- Carries the rotor of a belt-driven spindle motor. Datum: flange plane, z = 0, positive to the rear.
- Pulley: 38 k6 from z = -80 to 0, plain, M12 centre hole.
- Seal ring, bore 39.96, z = 3.5 to 15.25; retaining ring for a 40 shaft, 1.75 thick, to z = 17.
- Bearings of 40 bore, k5: z = 17 to 40 and 294 to 312.
- Stop ring for a 50 shaft, z = 54 to 56.
- Shrunk on from the rear: discs of 49.99 bore at z = 56 to 71 and 259 to 274; between them a core of 50 bore with two opposite tongues, 5.8 wide, reaching in to radius 23.
- Encoder: cone 9.25, 1:10, 11 long, mouth at z = 324; its M5 screw reaches z = 303.6.
- Loads: 3,000 N across at z = -40, 100 Nm, 9,000 rpm.
- The shop's lathes take 300 mm. 5,000 a year.

From pulley to encoder the shaft is 404 mm long, too long for the lathes. Both ends are therefore milled round with the C45 bar standing upright. Each end gets a 60° centre, and all seats are ground between these, so they run true to each other. Reliefs 2 mm wide and 0.3 deep let the wheel run out at the shoulders.

The core's seat is 50.04 mm, 0.04 tight in the core and 0.05 in the discs. Two keyways, 6 mm wide, back up the shrink fit. They run out through the rear shoulder, so that the tongues can slide in, and a 49 mm neck lets the hot parts pass.

The worst section under the belt is the retaining-ring groove, 37.5 mm across: 3,000 N x 57 mm gives 33 MPa. With a sharp corner that may triple, still well inside what C45 endures. The rear thread starts behind the cone's seat and leaves the M5 screw about 8 mm of grip.

The part in CadQuery (millimetres):

```python
"""Shaft."""

import math
import cadquery as cq

DE_L = 68
DE_BEARING, DE_BEARING_Z = (40, 90, 23, 56, 75, 15), 17  # ISO 15 size 6308
NDE_BEARING_Z = 294
CIRCLIP_T, GROOVE_W, GROOVE_D = 1.75, 1.85, 37.5  # DIN 471 for a 40 shaft
STOP_T, STOP_GROOVE_W, STOP_GROOVE_D = 2, 2.15, 47  # DIN 471 for a 50 shaft; the rotor is shrunk on up to it
SHAFT_END_D, SHAFT_END_L = 38.01, 80
JOURNAL_D = 40.01  # k5
SEAT_D = 50.04
KEYWAY_W = 6
KEYWAY_R = 22.6
NECK_D, SHAFT_TAIL = 49, 324
CONE_D, CONE_L, CONE_TAPER = 9.25, 11, 0.1  # encoder cone 1:10
TAIL_CENTRE_D = 11.5  # 60 degree centre at the cone's mouth
STACK_L = 194
END_PACK = 3  # the rotor's core is shorter than the stator by this at each end
CORE_Z, CORE_L = DE_L + END_PACK, STACK_L - 2 * END_PACK
DISC_T = 15
PITCH = {2.5: 0.45, 3: 0.5, 4: 0.7, 5: 0.8, 6: 1, 8: 1.25, 12: 1.75}
TAP_DRILL = {2.5: 2.05, 3: 2.5, 4: 3.3, 5: 4.2, 6: 5, 8: 6.8, 12: 10.2}
UP, DOWN = 1, -1


def slope(degrees):
    return math.tan(math.radians(degrees))


def turned(points):
    """A solid turned about Z; its points are (radius, z) of the section."""
    return cq.Workplane("XZ").polyline(points).close().revolve(360, (0, 0, 0), (0, 1, 0))


def tapped(z, way, size, depth):
    """A thread of that depth, drilled three pitches further."""
    r = TAP_DRILL[size] / 2
    drilled = round(depth + 3 * PITCH[size], 1)
    section = [(0, 0), (size / 2, 0), (size / 2, depth), (r, depth), (r, drilled), (0, drilled + r / slope(59))]
    return turned([(x, z + way * y) for x, y in section])


SEAT_Z = (CORE_Z - DISC_T, CORE_Z + CORE_L + DISC_T)
GROOVE_Z = DE_BEARING_Z - CIRCLIP_T
DE_SHOULDER = DE_BEARING_Z + DE_BEARING[2]
SHAFT_FRONT = [(SHAFT_END_D / 2 - 1, -SHAFT_END_L), (SHAFT_END_D / 2, 1 - SHAFT_END_L), (SHAFT_END_D / 2, 0), (JOURNAL_D / 2 - 0.3, 0),
               (JOURNAL_D / 2, 0.3), (JOURNAL_D / 2, DE_SHOULDER), (SEAT_D / 2, DE_SHOULDER)]
SHAFT_REAR = [(SEAT_D / 2, SEAT_Z[1]), (NECK_D / 2, SEAT_Z[1] + (SEAT_D - NECK_D) / 2), (NECK_D / 2, NDE_BEARING_Z), (JOURNAL_D / 2, NDE_BEARING_Z),
              (JOURNAL_D / 2, SHAFT_TAIL - 1), (JOURNAL_D / 2 - 1, SHAFT_TAIL)]
CONE_SEAT = [(CONE_D / 2, SHAFT_TAIL), ((CONE_D - CONE_TAPER * (CONE_L + 1)) / 2, SHAFT_TAIL - CONE_L - 1)]
CENTRE_D = 18.1
CENTRES = [(CENTRE_D, -SHAFT_END_L, 1), (TAIL_CENTRE_D, SHAFT_TAIL, -1)]  # diameter, face, way in
KEYWAY_Z = (CORE_Z - 1, NDE_BEARING_Z + KEYWAY_W)  # centres of its ends; it runs out through the rear shoulder
SHAFT_HOLES = [tapped(-SHAFT_END_L, UP, 12, 28), tapped(SHAFT_TAIL, DOWN, 5, 26)]
RELIEFS = [(-2, 2, SHAFT_END_D - 0.6), (DE_SHOULDER - 2, 2, JOURNAL_D - 0.6), (NDE_BEARING_Z, 2, JOURNAL_D - 0.6)]
SHAFT_GROOVES = [(GROOVE_Z, GROOVE_W, GROOVE_D), (SEAT_Z[0] - STOP_T, STOP_GROOVE_W, STOP_GROOVE_D), *RELIEFS]  # start, width, diameter

part = turned([(0, -SHAFT_END_L), *SHAFT_FRONT, *SHAFT_REAR, *CONE_SEAT, (0, CONE_SEAT[1][1])])
for z, width, d in SHAFT_GROOVES:
    part = part.cut(turned([(d / 2, z), (SEAT_D, z), (SEAT_D, z + width), (d / 2, z + width)]))
for way in (1, -1):
    keyway = (
        cq.Workplane(cq.Plane((0, way * KEYWAY_R, sum(KEYWAY_Z) / 2), (0, 0, 1), (0, way, 0)))
        .slot2D(KEYWAY_Z[1] - KEYWAY_Z[0] + KEYWAY_W, KEYWAY_W)
        .extrude(SEAT_D / 2)
    )
    part = part.cut(keyway)
for hole in SHAFT_HOLES:
    part = part.cut(hole)
for d, z, way in CENTRES:
    part = part.cut(turned([(0, z), (d / 2, z), (0, z + way * d / 2 / slope(30))]))

result = part
```
